When a robot finger bends at the knuckle, its tip should bend too, without a motor of its own. A link from the palm to the fingertip does this, crossing from one side of the finger to the other.

Requirements:
- It joins two steel pins of 2 mm diameter, 42.7 mm apart, and turns freely on both.
- At the fingertip it works in a slot 2.1 mm wide.
- At full bend, the 2 mm pin of the middle joint comes within 2.77 mm of the line between the two pins, measured to its centre. They must not touch.
- It pulls or pushes with up to about 100 N when the hand hooks a load.
- It is exposed to hands and room air, and gets no oil.
- Eight fingers per robot: 400 a year.

The slot and the joint pin leave little room, so the link is a flat strip of stainless 304, laser-cut from 1.5 mm sheet. That leaves 0.3 mm on each side in the slot, and the steel will not rust in use.

Between its ends the strip is only 1.5 mm wide, to pass the joint's pin at full bend. With the holes centred on their pins, the edge of a 3 mm strip would pass it with 2.77 - 1.5 - 1 = 0.27 mm to spare. That is not enough: when something presses the bent fingertip further in, the play in the two holes lets their pins draw 0.2 mm apart. The 2.77 mm then shrink to 2.42 mm, and a 3 mm strip would touch the joint's pin, for want of 0.08 mm. The play in the knuckle, the middle joint and the push rod's slot brings the line hardly closer, since the fingertip's shoulder soon meets the phalanx: at full bend they stand only 0.18 mm apart, about 9 mm from the joint. The 1.5 mm strip clears the pin by 2.42 - 0.75 - 1 = 0.67 mm, and at 100 N it carries 100 / (1.5 × 1.5) = 44 MPa.

The ends swell to eyes of 4.8 mm diameter round 2.2 mm holes, which leaves 1.3 mm of metal on each side. At 100 N that section carries 100 / (2 × 1.3 × 1.5) = 26 MPa. Pushing is no problem either: the strip would buckle only at several hundred newtons. The holes' 0.2 mm of play lets the link turn dry, at the price of slack in the fingertip: at full bend it can rock by 2 × 0.2 / 2.77 = 0.14 rad, or 8 degrees.

CAD program (FreeCAD, mm):

```python
"""Finger link."""

import math
import FreeCAD as App
import Part
from FreeCAD import Vector

PHALANX = 42
ANCHOR, HORN = (6.5, 125), (5.8, -135)  # radius and angle of the crossed link's pins, in the palm and in the fingertip
FINGER_PIN = 2
LINK_T = 1.5
Y = Vector(0, 1, 0)
Z = Vector(0, 0, 1)


def swung(radius, angle):
    return Vector(-radius * math.sin(math.radians(angle)), 0, -radius * math.cos(math.radians(angle)))


def cross_holes(shape, points, d, length):
    return shape.cut([Part.makeCylinder(d / 2, length, p - Y * (length / 2), Y) for p in points])


LINK_LENGTH = (Z * -PHALANX + swung(*HORN) - swung(*ANCHOR)).Length

END_R = 2.4
HALF_W = 1.5 / 2  # narrow, to clear the middle joint's pin at full bend
NECK = math.sqrt(END_R**2 - HALF_W**2)  # from a pin's centre to where the bar meets the round end

y = -LINK_T / 2
top_left = Vector(-HALF_W, y, -NECK)
top_right = Vector(HALF_W, y, -NECK)
bottom_right = Vector(HALF_W, y, -LINK_LENGTH + NECK)
bottom_left = Vector(-HALF_W, y, -LINK_LENGTH + NECK)

outline = Part.Wire([
    Part.Arc(top_left, Vector(0, y, END_R), top_right).toShape(),
    Part.LineSegment(top_right, bottom_right).toShape(),
    Part.Arc(bottom_right, Vector(0, y, -LINK_LENGTH - END_R), bottom_left).toShape(),
    Part.LineSegment(bottom_left, top_left).toShape(),
])
link = Part.Face(outline).extrude(Y * LINK_T)
link = cross_holes(link, [Vector(), Z * -LINK_LENGTH], FINGER_PIN + 0.2, LINK_T)

result = link
Part.show(result)
```
